This sheet builds up the iron under the magnets of a six-pole servo rotor that gives 8.7 N m at its peak. It is pressed on a shaft with an 18.02 mm knurled seat and a 3 mm wide key that stands 1.2 mm proud, and it carries six arc magnets, each spanning 50° with an inner radius of 12.03 mm, bonded on at 60° pitch. The motor's nine teeth make it cog every 20°, so the core is split into three equal packs, each to be turned 6.67° from the last on the one straight key; a year's motors take 990,000 sheets.

Three packs at three angles could mean three dies. I put three notches in one sheet instead, at 6.67°, 113.33° and 240° from a pole's middle. Each pack rides on the key by another notch, and because the poles repeat every 60°, the magnets step by 6.67°.

The sheet is 0.5 mm electrical steel from a progressive die, 24 mm outside with an 18 mm bore. That leaves a 3 mm ring. Notches are 3.06 mm wide and 1.4 mm deep and thin it to 1.6 mm, so they lie near pole middles, where the ring carries least flux.

Six nibs, 1.9 mm wide and 0.8 mm high, fill the 2.1 mm gaps between magnets and space them while the bond sets.

CAD program (build123d, mm):

```python
"""Rotor sheet."""

import math
from build123d import *

SHEET = 0.5
PACKS = 3
POLES, SKEW = 6, 20 / 3
PACK_ANGLES = [(360 / PACKS + SKEW) * k - SKEW for k in range(PACKS)]  # each pack rides on the key by another of its three notches
KEY_W = 3
KEY_NOTCH = 1.4
KEY_PLAY = 0.06
ROTOR_BORE = 18
ROTOR_D = 24
NIB_W, NIB_H = 1.9, 0.8


def polar(r, angle):
    return r * math.cos(math.radians(angle)), r * math.sin(math.radians(angle))


def turned(point, angle):
    c, s = polar(1, angle)
    return (point[0] * c - point[1] * s, point[0] * s + point[1] * c, *point[2:])


def outline(corners, plane=Plane.XY):
    """A face from its corners, (x, y) or (x, y, radius)."""
    points, ends = [Vector(p[0], p[1]) for p in corners], []
    for k, (corner, here) in enumerate(zip(corners, points)):
        back, on = (points[k - 1] - here).normalized(), (points[(k + 1) % len(points)] - here).normalized()
        radius, half = corner[2] if len(corner) > 2 else 0, math.radians(back.get_angle(on)) / 2
        run, rise = radius / math.tan(half), radius / math.sin(half) - radius
        ends.append((here + back * run, here + (back + on).normalized() * rise, here + on * run) if radius else (here, here, here))
    edges = []
    for (start, middle, end), following in zip(ends, ends[1:] + ends[:1]):
        edges += [Edge.make_three_point_arc(start, middle, end)] if start != end else []
        edges += [Edge.make_line(end, following[0])] if end != following[0] else []
    face = Face(Wire(edges))
    return plane * (face if face.normal_at().Z > 0 else -face)


def rotor_notches():
    """The corners of the three notches that set the skew; each lies under a pole, where the core carries least flux."""
    half, top = (KEY_W + KEY_PLAY) / 2, ROTOR_BORE / 2 + KEY_NOTCH
    return [[turned(p, -angle) for p in ((top - 2.4, -half), (top, -half, 0.2), (top, half, 0.2), (top - 2.4, half))] for angle in PACK_ANGLES]


with BuildPart() as sheet:
    with BuildSketch():
        Circle(ROTOR_D / 2)
        with PolarLocations(ROTOR_D / 2, POLES, 180 / POLES):  # nibs space the magnets
            RectangleRounded(2 * NIB_H, NIB_W, 0.3)
        Circle(ROTOR_BORE / 2, mode=Mode.SUBTRACT)
        add([outline(corners) for corners in rotor_notches()], mode=Mode.SUBTRACT)
    extrude(amount=SHEET)

result = sheet.part
```
